- Carries the turning shaft of a folding signal mast in a robot's left flank, and its motor. 50 a year.
- Distances run along the shaft's axis from the robot's middle plane.
- The body's skin is 3 mm plastic, give or take 0.6, with its outer face at 236 mm. It slopes about 14 degrees inward toward the nose and has a 28 mm hole on the axis.
- The mast's root turns outside, from 242.5.
- Shaft: 12 mm, in two flanged bushes of 14 mm outside diameter, 9 long, and a seal 22 × 7 outboard of them. A collar on the shaft begins inboard of 208.8.
- The motor's plate lies at 194. Its two 3.5 mm screws sit 4 mm behind the axis, 23 above and below.
- Motor torque: 1.5 N m. Rain outside.
- No screw may show outside.

With no screws allowed outside, the housing is bonded behind the skin. Its flange, 59 mm across and 3 mm thick, follows the skin's curve and slope, and leaves 1.2 mm for adhesive to absorb the uneven wall. A one-off curved face like this, at 50 a year, calls for printing in PA12.

A 27.6 mm nose fills the hole and ends at 242, half a millimetre short of the turning root. The seal is glued into its 22.2 mm bore, which is too wide to grip it.

Behind it a 20 mm tube runs in to 210. Both bushes press into one 14 mm bore, reamed in line after printing, since printed bores wouldn't line up well enough.

Two 9 mm posts reach in to the motor's plate, with 2.7 mm pilot holes, and a 3 mm web braces them. The motor's 1.5 N m over their 46 mm spacing loads each with only 33 N.

CAD program (build123d, mm):

```python
"""Left mast housing, where it sits in the robot: X points forward, Y left from the middle plane, Z up. The shaft's axis lies at x = 261, z = 339."""

import functools
import math
from collections import namedtuple
from build123d import *

SIDES = (1, -1)  # above, below the axis
OUT = (0, 1, 0)
IN = (0, -1, 0)
STANDING, HANGING = (Align.CENTER, Align.CENTER, Align.MIN), (Align.CENTER, Align.CENTER, Align.MAX)
PITCH = {3: 0.5, 4: 0.7, 5: 0.8, 6: 1, 10: 1.5}
CLEARANCE = {3: 3.4, 4: 4.5, 5: 5.5, 6: 6.6}
LEAD_IN = 0.4
COUNTERSINK = 2.24  # diameters across the head of ISO 10642
TAPPING_PILOT = 2.7
BOSS = 9
NOSE_X, SHOULDER_X, TAIL_X = 419, 195, -420
HALF_W, TOP_Z, MID_Z, BELLY_Z = 245, 613, 342, 68
FULLNESS = 2.85
NOSE_POWERS, TAIL_POWERS = (1.7, 3.6), (6.6, 3.15)
TAIL_SECTIONS = (0.1, 0.22, 0.35, 0.48, 0.6, 0.71, 0.8, 0.87, 0.925, 0.962, 0.985)  # shares of the full size
WAIST_SECTIONS = (-125, -45, 35, 110, 175, 228)  # x
NOSE_SECTIONS = (0.955, 0.895, 0.81, 0.71, 0.6, 0.48, 0.35, 0.22, 0.1)
WALL = 3
BOND = 0.2
LAP_T = 2
BED = 1.2
BEDDED = WALL + BED
MAST_X, MAST_Z, MAST_HOLE = 261, 339, 28
MAST_SHAFT_D = 12
MAST_NOSE_Y, MAST_TUBE_Y, MAST_PLATE_Y, MAST_POST = 242, 210, 194, (-4, 23)


def facing(origin, way, x_dir=None):
    """A place whose Z points this way."""
    return Plane(origin, x_dir=x_dir, z_dir=way).location


def on(frames, *places):
    return [frame * place for frame in frames for place in places]


def sunk(places, depth):
    return on(places, Pos(0, 0, -depth))


def backed(places, depth):
    """The places on the far side of a wall this thick, facing away from it."""
    return on(places, Location((0, 0, -depth), (180, 0, 0)))


def about(middle, size):
    return middle - size / 2, middle + size / 2


def block(xs, ys, zs, mode=Mode.ADD):
    """A box between two values of x, y and z."""
    with Locations((sum(xs) / 2, sum(ys) / 2, sum(zs) / 2)):
        Box(abs(xs[1] - xs[0]), abs(ys[1] - ys[0]), abs(zs[1] - zs[0]), mode=mode)


def pegs(places, d, length, mode=Mode.ADD):
    """Cylinders that run from each place against its Z."""
    with Locations(*places):
        Cylinder(d / 2, length, align=HANGING, mode=mode)


def holes(places, d, depth):
    pegs(places, d, depth, Mode.SUBTRACT)


Bore = namedtuple("Bore", "places d depth kind")


def drill(bores):
    for bore in bores:
        if bore.kind == "countersunk":
            rim, radius = 0.1, COUNTERSINK * bore.d / 2
            holes(sunk(bore.places, -1), 2 * radius, 1 + rim)
            holes(bore.places, CLEARANCE[bore.d], bore.depth)
            with Locations(*sunk(bore.places, rim)):
                Cone(1, radius - rim, radius - rim - 1, align=HANGING, mode=Mode.SUBTRACT)
        else:
            holes(bore.places, bore.d, bore.depth)
        if bore.kind == "reamed":
            with Locations(*bore.places):
                Cone(bore.d / 2 - 1, bore.d / 2 + LEAD_IN, 1 + LEAD_IN, align=HANGING, mode=Mode.SUBTRACT)
        if bore.kind == "pocket":
            with Locations(*backed(bore.places, bore.depth)):
                Cone(bore.d / 2, 0, 0.3 * bore.d, align=STANDING, mode=Mode.SUBTRACT)
        if bore.kind == "blind":
            holes(bore.places, bore.d - PITCH[bore.d], bore.depth + 3 * PITCH[bore.d])


def body_share(x):
    """Size of the body's section at x, as a share of the full size."""
    end, (p, q) = (NOSE_X, NOSE_POWERS) if x > SHOULDER_X else (TAIL_X, TAIL_POWERS)
    return (1 - ((x - SHOULDER_X) / (end - SHOULDER_X)) ** p) ** (1 / q)


def body_point(x, angle, depth=0):
    """The point of the section at x that lies at this angle from +Y, depth under the surface."""
    def on_surface(x, angle):
        c, s = math.cos(math.radians(angle)), math.sin(math.radians(angle))
        r = body_share(x) * (abs(c) ** FULLNESS + abs(s) ** FULLNESS) ** (-1 / FULLNESS)
        return Vector(x, HALF_W * r * c, MID_Z + (TOP_Z - MID_Z if s > 0 else MID_Z - BELLY_Z) * r * s)

    around, along = on_surface(x, angle + 0.01) - on_surface(x, angle - 0.01), on_surface(x + 0.001, angle) - on_surface(x - 0.001, angle)
    return on_surface(x, angle) - around.cross(along).normalized() * depth


@functools.cache
def hull(depth=0, start=-90):
    """The body as one solid, depth under its surface; its sections begin at the angle start."""
    def stations(end, powers, shares):
        return [SHOULDER_X + (end - SHOULDER_X) * (1 - share ** powers[1]) ** (1 / powers[0]) for share in shares]

    xs = [*stations(TAIL_X, TAIL_POWERS, TAIL_SECTIONS), *WAIST_SECTIONS, *stations(NOSE_X, NOSE_POWERS, NOSE_SECTIONS)]
    sections = []
    for x in xs:
        points = [body_point(x, start + 15 * k, depth) for k in range(24)]
        if x in (xs[0], xs[-1]):
            points = [Vector(x - math.copysign(depth, x), p.Y, p.Z) for p in points]
        sections.append(Wire([Edge.make_spline(points, periodic=True, parameters=list(range(25)))]))
    return Solid.make_loft(sections)


def keep_layer(outer, inner):
    """Trims the piece in hand to what lies between two depths under the body's surface."""
    add(hull(outer), mode=Mode.INTERSECT)
    add(hull(inner), mode=Mode.SUBTRACT)


MAST_SEAL = (MAST_SHAFT_D, 22, 7)
MAST_BUSH_Y = MAST_NOSE_Y - MAST_SEAL[2] - 2
MAST_POSTS = [(MAST_POST[0], side * MAST_POST[1]) for side in SIDES]
HOUSING_BORES = [Bore([facing((MAST_X, MAST_TUBE_Y, MAST_Z), IN)], MAST_SHAFT_D + 2, MAST_BUSH_Y - MAST_TUBE_Y, "reamed")]


@functools.cache
def make_left_mast_housing():
    def at(y, x=0, z=0, way=OUT):
        return [facing((MAST_X + x, y, MAST_Z + z), way)]

    with BuildPart() as housing:
        pegs(at(HALF_W), 2 * MAST_POST[1] + BOSS + 4, HALF_W - MAST_TUBE_Y)
        keep_layer(BEDDED, BEDDED + LAP_T + 1)
        with BuildPart():
            for x, z in MAST_POSTS:
                pegs(at(HALF_W, x, z), BOSS, HALF_W - MAST_PLATE_Y)
            block(about(MAST_X + MAST_POST[0], 3), (MAST_TUBE_Y + 1, HALF_W), about(MAST_Z, 2 * MAST_POST[1]))
            add(hull(BEDDED + 1), mode=Mode.INTERSECT)
        pegs(at(MAST_NOSE_Y), MAST_HOLE - 2 * BOND, 16)
        pegs(at(MAST_NOSE_Y), 20, MAST_NOSE_Y - MAST_TUBE_Y)
        holes(at(MAST_NOSE_Y), MAST_SEAL[1] + BOND, MAST_NOSE_Y - MAST_BUSH_Y)
        drill(HOUSING_BORES)
        for x, z in MAST_POSTS:
            holes(at(MAST_PLATE_Y, x, z, IN), TAPPING_PILOT, 13)
    return housing.part


result = make_left_mast_housing()
```
